Steered carrier between a front axle's kingpin and the wheel spindle. Datum: kingpin axis at wheel-centre height; y outward, z up, x fore and aft.
- Kingpin 20 mm, fixed in an eye from z −35 to 35 that reaches y 20. A thrust bearing, 35 × 10 mm, lies under the eye and a 1 mm washer on top. Bushes are 23 mm outside, 20 long.
- Spindle flange seats at y 36: 25 mm pilot, four M8 at x ±17, z ±31.5.
- Steering arm seats at z 64: M8 at (±15, 25) and (0, −22), 8 mm dowels at (±17, −20).
- Turns 32° one way, 25.6° the other.
- Wheel load 6 kN at y 70; steering force 2.9 kN, 103 mm from the pin.
- Road spray. 240 a year, one piece for both sides.

The knuckle must wrap the eye from above and below, so it is a C. I mill it from a C45 block, since the bores and both seats have to be square to each other.

The wheel's 420 N·m becomes about 4.2 kN on each bush, 101 mm apart. The ears are 28 mm thick and hold the full 20 mm bushes. The gap from z −45 to 36.1 takes eye, bearing and washer with 0.1 mm of play.

The web is 14 mm thick and 50 wide, and starts 2 mm clear of the eye. At its lower corner it sees about 90 MPa from bending and pull, low for C45. The inner corners have 3 mm radii.

The steering force loads the worse dowel with about 10 kN, or 130 MPa on its 10 mm of depth in the knuckle. The screws therefore only clamp. All holes are symmetrical fore and aft, so one piece serves left and right.

CAD program (CadQuery, mm):

```python
"""Knuckle."""

import math
import cadquery as cq

DOWEL_L = 20
BUSH = (20, 23, 20)
KNUCKLE_W, KNUCKLE_WEB, KNUCKLE_Z, KNUCKLE_GAP, KNUCKLE_R = 50, (22, 36), (-73, 64), (-45, 36.1), 3
EAR_Y = -34
SPINDLE_SCREWS, ARM_SCREWS = (34, 63), [(-15, 25), (15, 25), (0, -22)]
ARM_DOWEL_D = 8
ARM_DOWELS = [(-17, -20), (17, -20)]
ARM_TAP = 17
PITCH = {3: 0.5, 4: 0.7, 5: 0.8, 6: 1, 8: 1.25, 10: 1.5, 12: 1.75}
TAP_DRILL = {3: 2.5, 4: 3.3, 5: 4.2, 6: 5, 8: 6.8, 10: 8.5, 12: 10.2}
CHAMFER = 0.5

ARM_SEAT = cq.Workplane("XY", origin=(0, 0, KNUCKLE_Z[1]))
SPINDLE_SEAT = cq.Workplane(cq.Plane((0, KNUCKLE_WEB[1], 0), (1, 0, 0), (0, 1, 0)))


def blind(d, depth, spots):
    """Holes that end in a 140 degree drill point."""
    tip = d / 2 / math.tan(math.radians(70))
    drill = (
        cq.Workplane("XZ")
        .polyline([(0, 0), (d / 2, 0), (d / 2, -depth), (0, -depth - tip)])
        .close()
        .revolve(360, (0, 0), (0, 1))
        .val()
    )
    return ARM_SEAT.pushPoints(spots).eachpoint(lambda place: drill.moved(place), True)


def tap_drill_depth(m, depth):
    return depth + 2 * PITCH[m]


def knuckle_side():
    """The C of the knuckle: across is y, up is z."""
    (low, high), (gap_low, gap_high), (inner, outer) = KNUCKLE_Z, KNUCKLE_GAP, KNUCKLE_WEB
    return (
        cq.Workplane("YZ")
        .polyline([
            (EAR_Y, low), (outer, low), (outer, high), (EAR_Y, high),
            (EAR_Y, gap_high), (inner, gap_high), (inner, gap_low), (EAR_Y, gap_low),
        ])
        .close()
    )


knuckle = (
    knuckle_side()
    .extrude(KNUCKLE_W / 2, both=True)
    .edges("|X")
    .filter(lambda e: abs(e.Center().y - KNUCKLE_WEB[0]) < 1e-3)
    .fillet(KNUCKLE_R)
)

# The bush seats, with a lead-in at each outer mouth
knuckle = (
    knuckle.copyWorkplane(ARM_SEAT)
    .hole(BUSH[1], KNUCKLE_Z[1] - KNUCKLE_Z[0])
    .faces(">Z or <Z")
    .edges("%CIRCLE")
    .chamfer(CHAMFER)
)

# The spindle seat and its screws
knuckle = (
    knuckle.copyWorkplane(SPINDLE_SEAT)
    .hole(25, KNUCKLE_WEB[1] - KNUCKLE_WEB[0])
    .faces(">Y")
    .edges("%CIRCLE")
    .chamfer(CHAMFER)
    .copyWorkplane(SPINDLE_SEAT)
    .rarray(*SPINDLE_SCREWS, 2, 2)
    .hole(8, KNUCKLE_WEB[1])
)

# The arm's screws and dowels
knuckle = (
    knuckle.cut(blind(TAP_DRILL[8], tap_drill_depth(8, ARM_TAP), ARM_SCREWS))
    .cut(blind(ARM_DOWEL_D, DOWEL_L / 2 + 1, ARM_DOWELS))
    .copyWorkplane(ARM_SEAT)
    .pushPoints(ARM_SCREWS)
    .hole(8, ARM_TAP)
)

result = knuckle
```
